Inside a rotary encoder, a glass code disc has to be fixed to the end of a turning hub. Design the piece between them; 20,000 a year. Heights count from the rear face of the hub's last bearing.

- Hub: 9.98 mm diameter, ending at 3.9 mm.
- Bearing: the inner ring is 12.9 mm across. A fixed lip covers the outer ring up to 1 mm high, with a 16.5 mm bore.
- Disc: 29 mm outside, 13 mm bore, 1 mm thick, with its lower face at 3 mm. Before the adhesive cures, the disc is shifted until its track runs true within 0.005 mm, and its height is trimmed.
- A fixed LED stands below the disc, from radius 10.5 mm outward.
- A detector hangs 0.08 mm above the disc.

The disc is centred by its track, not by its bore, so this piece must support it without locating it. The spigot inside the disc is 12.6 mm across, which leaves 0.2 mm all round to shift the glass. The seat stands at 2.9 mm, and 0.1 mm of adhesive brings the disc to 3 mm with room to trim.

It is turned in aluminium 6061-T6. Seat, 10 mm bore and the nose's end face come from one chucking, since a tilted seat would make the disc wobble under a detector only 0.08 mm away. It is the end face that squares the piece, against the bearing: the bore alone, with 0.02 mm of play on the hub over 3.9 mm, would let the disc rise and fall by about 0.07 mm at a radius of 13 mm.

The flange is 18 mm across. That gives the bond a ring 2.5 mm wide and stays 1.5 mm inside the LED. Below it a 12 mm nose, 1.5 mm long, rests on the bearing's inner ring only and lifts the flange 0.5 mm clear of the fixed lip. The top ends at 3.9 mm, level with the hub and just below the disc's upper face.

CAD program (OpenSCAD, mm):

```openscad
// Disc carrier.

$fn = 96;

lead_in = 0.3;
hub_bearing = [10, 19, 5, 12.9];  // 6800
shoulder_d = 12;
carrier_d = 18;
carrier_nose = 1.5;
carrier_seat = 2.9;
disc_bore = 13;
disc_t = 1;
disc_spigot = disc_bore - 0.4;
carrier_l = carrier_seat + disc_t;

bore = hub_bearing[0] / 2;
nose = shoulder_d / 2;
flange = carrier_d / 2;
spigot = disc_spigot / 2;
top = carrier_l;

rotate_extrude()
    polygon([
        [bore, 0],
        [nose, 0],
        [nose, carrier_nose],
        [flange, carrier_nose],
        [flange, carrier_seat],
        [spigot, carrier_seat],
        [spigot, top - lead_in],
        [spigot - lead_in, top],
        [bore, top]
    ]);
```
